- Face and contact housing of a NEMA 5-20R outlet in a power unit's rear wall; 120,000 a year.
- Datum: centre of a 25.5 mm square cut-out, wall's outer face, seen from outside (mm). Neighbours every 30.75 sideways. Painted wall 1.35 thick.
- Plug: point between the blades at (5.6, −1.5); line 6.35 below, neutral 6.35 above, earth 11.9 left. The neutral blade may lie flat or upright.
- Contacts, from their own slot centres: line box x −5 to 5.6, y ±3.3, 13 to 19 deep; neutral x ±5.6, y −3.3 to 6, 15 to 19 deep; earth x −2.9 to 5, y ±3.5, 13 to 19 deep. Spring leaves run forward from each almost to the face; the earth's reach y ±3.7.
- A plate closes the rear at 19 deep. Its arms need x −10.8 to −1.8 beyond y ±10.9, and y −3.2 to 0.2 beyond x 10.9.
- Push 100 N, pull 70 N; live parts out of a finger's reach.

Everything here insulates live metal, so the body is flame-retardant glass-filled nylon, PA6-GF30 V0, injection moulded. The mould parts at the back of the face and its core forms the wells.

The face is 27 × 27.4 mm and 3 mm thick. When centred it laps the cut-out by at least 0.75 mm a side, which takes the push, and leaves 3.75 mm to the next outlet. The blade slots are 2 mm wide, too narrow for a finger, with 0.5 mm chamfers to lead the plug in.

Each contact stands in its own well with 1 mm walls. The well is wide at the rear for the box and narrower in front for the leaves. The ledges between stop the box 0.1 mm ahead of its place, so a pulled plug can't take the contact along.

The wells nearly fill the cut-out on three sides. A 2.5 mm deep rib does so on the fourth, and together they centre the outlet. The wells have 0.5° of draft.

CAD program (FreeCAD, mm):

```python
"""Outlet body."""

import math

import FreeCAD as App
import Part
from FreeCAD import Vector

POLE, EARTH_OFFSET = 6.35, 11.9
BLADE_SLOT, LINE_SLOT, NEUTRAL_SLOT, TEE_SLOT, EARTH_HOLE = 2, 7, 8.8, 6.3, 5.3
FACE_T, LEAD_IN, FACE_R = 3, 0.5, 0.6
WELL_DEPTH, WELL_WALL, WELL_R, DRAFT = 19, 1, 0.3, 0.5  # each contact stands in a well of its own
BLADE_WELL = [(-5.75, 5.75, -3.45, 3.45), (-4.1, 4.1, -3.45, 3.45), (-4.7, 4.7, -1.4, 1.4)]
TEE_WELL = [(-5.75, 5.75, -3.45, 6.5), (-4.1, 4.1, -3.45, 0), (-5.75, 5.75, -1.4, 6.5)]
EARTH_WELL = [(-3.1, 5.1, -3.65, 3.65), (-3.1, 2.9, -4.3, 4.3)]
END_PLAY = 0.1
OUTLET_W, OUTLET_H, OUTLET_R = 27, 27.4, 1
OUTLET_SLOTS = (5.6, -1.5)  # midway between the blade slots
CUTOUT, CUTOUT_PLAY, RIB_H = 25.5, 0.2, 2.5
ARM_ROOT = CUTOUT / 2 - CUTOUT_PLAY
BOX_FRONT, TEE_FRONT = -13, -15  # the folded box that carries the leaves

X_AXIS, Z_AXIS = Vector(1, 0, 0), Vector(0, 0, 1)


def slots():
    """The three openings of a NEMA 5 face, about the point between its blade slots."""
    r = EARTH_HOLE / 2
    tee = Part.makeBox(BLADE_SLOT, TEE_SLOT, FACE_T, Vector(-BLADE_SLOT / 2, POLE, 0))
    line = Part.makeBox(
        LINE_SLOT, BLADE_SLOT, FACE_T, Vector(-LINE_SLOT / 2, -POLE - BLADE_SLOT / 2, 0)
    )
    neutral = Part.makeBox(
        NEUTRAL_SLOT, BLADE_SLOT, FACE_T, Vector(-NEUTRAL_SLOT / 2, POLE - BLADE_SLOT / 2, 0)
    )
    start, end = Vector(-EARTH_OFFSET, -r, 0), Vector(-EARTH_OFFSET, r, 0)
    arc = Part.Arc(start, Vector(-EARTH_OFFSET + r, 0, 0), end).toShape()
    flat = Part.makePolygon(
        [end, Vector(-EARTH_OFFSET - r, r, 0), Vector(-EARTH_OFFSET - r, -r, 0), start]
    )
    earth = Part.Face(Part.Wire([arc] + flat.Edges)).extrude(Vector(0, 0, FACE_T))
    return neutral.multiFuse([tee, line, earth]).removeSplitter()


def frustum(width, height, top_width, top_height, depth):
    """A block on the XY plane between two centred rectangles."""
    wedge = Part.makeWedge(
        -width / 2, 0, -height / 2, -top_height / 2, -top_width / 2,
        width / 2, depth, height / 2, top_height / 2, top_width / 2,
    )
    return wedge.rotated(Vector(0, 0, 0), X_AXIS, 90)


def tapered(width, height, depth, angle):
    """A block on the XY plane whose four sides lean inward by the angle."""
    lean = 2 * depth * math.tan(math.radians(angle))
    return frustum(width, height, width - lean, height - lean, depth)


def drafted(sides, grow, depth, angle):
    """A block that stands on the back plate and reaches toward the face."""
    left, right, bottom, top = sides
    block = tapered(right - left + 2 * grow, top - bottom + 2 * grow, depth, angle)
    upright = [e for e in block.Edges if e.BoundBox.ZLength > depth / 2]
    block = block.makeFillet(WELL_R + grow, upright)
    return block.translated(Vector((left + right) / 2, (bottom + top) / 2, -WELL_DEPTH))


def wells():
    """Three open tubes behind the face, about the point between its blade slots."""
    poles = [
        (0, -POLE, BLADE_WELL, BOX_FRONT),
        (0, POLE, TEE_WELL, TEE_FRONT),
        (-EARTH_OFFSET, 0, EARTH_WELL, BOX_FRONT),
    ]
    blocks = []
    for x, y, well, _ in poles:
        sides = [most(side) for most, side in zip((min, max, min, max), zip(*well))]
        blocks.append(drafted(sides, WELL_WALL, WELL_DEPTH, -DRAFT).translated(Vector(x, y, 0)))
    tubes = blocks[0].multiFuse(blocks[1:]).removeSplitter()
    for x, y, (seat, *channels), front in poles:
        hollows = [drafted(seat, 0, WELL_DEPTH + front + END_PLAY, DRAFT)]
        hollows += [drafted(channel, 0, WELL_DEPTH, DRAFT) for channel in channels]
        for hollow in hollows:
            tubes = tubes.cut(hollow.translated(Vector(x, y, 0))).removeSplitter()
    return tubes


def plate():
    """The face plate, with round corners and sides that lean inward."""
    lean = FACE_T * math.tan(math.radians(2 * DRAFT))
    inner_w, inner_h = OUTLET_W - 2 * OUTLET_R, OUTLET_H - 2 * OUTLET_R
    across = frustum(OUTLET_W, inner_h, OUTLET_W - 2 * lean, inner_h, FACE_T)
    along = frustum(inner_w, OUTLET_H, inner_w, OUTLET_H - 2 * lean, FACE_T)
    corners = []
    for i, (x, y) in enumerate([(1, 1), (-1, 1), (-1, -1), (1, -1)]):
        corner = Part.makeCone(OUTLET_R, OUTLET_R - lean, FACE_T, Vector(0, 0, 0), Z_AXIS, 90)
        corner = corner.rotated(Vector(0, 0, 0), Z_AXIS, 90 * i)
        corners.append(corner.translated(Vector(x * inner_w / 2, y * inner_h / 2, 0)))
    return across.multiFuse([along] + corners).removeSplitter()


def top_face(shape):
    """The highest face of a shape."""
    return max(shape.Faces, key=lambda f: f.CenterOfMass.z)


body = plate()
body = body.makeFillet(FACE_R, top_face(body).Edges)
body = body.cut(slots().translated(Vector(*OUTLET_SLOTS, 0))).removeSplitter()
front_face = top_face(body)
outline = front_face.OuterWire
rims = [e for w in front_face.Wires if not w.isSame(outline) for e in w.Edges]
body = body.makeChamfer(LEAD_IN, rims)

# this rib and the wells centre it in the cut-out
rib = (
    tapered(WELL_WALL, 2 * ARM_ROOT, RIB_H, DRAFT)
    .rotated(Vector(0, 0, 0), X_AXIS, 180)
    .translated(Vector(WELL_WALL / 2 - ARM_ROOT, 0, 0))
)

result = body.fuse(rib).fuse(wells().translated(Vector(*OUTLET_SLOTS, 0))).removeSplitter()
Part.show(result)
```
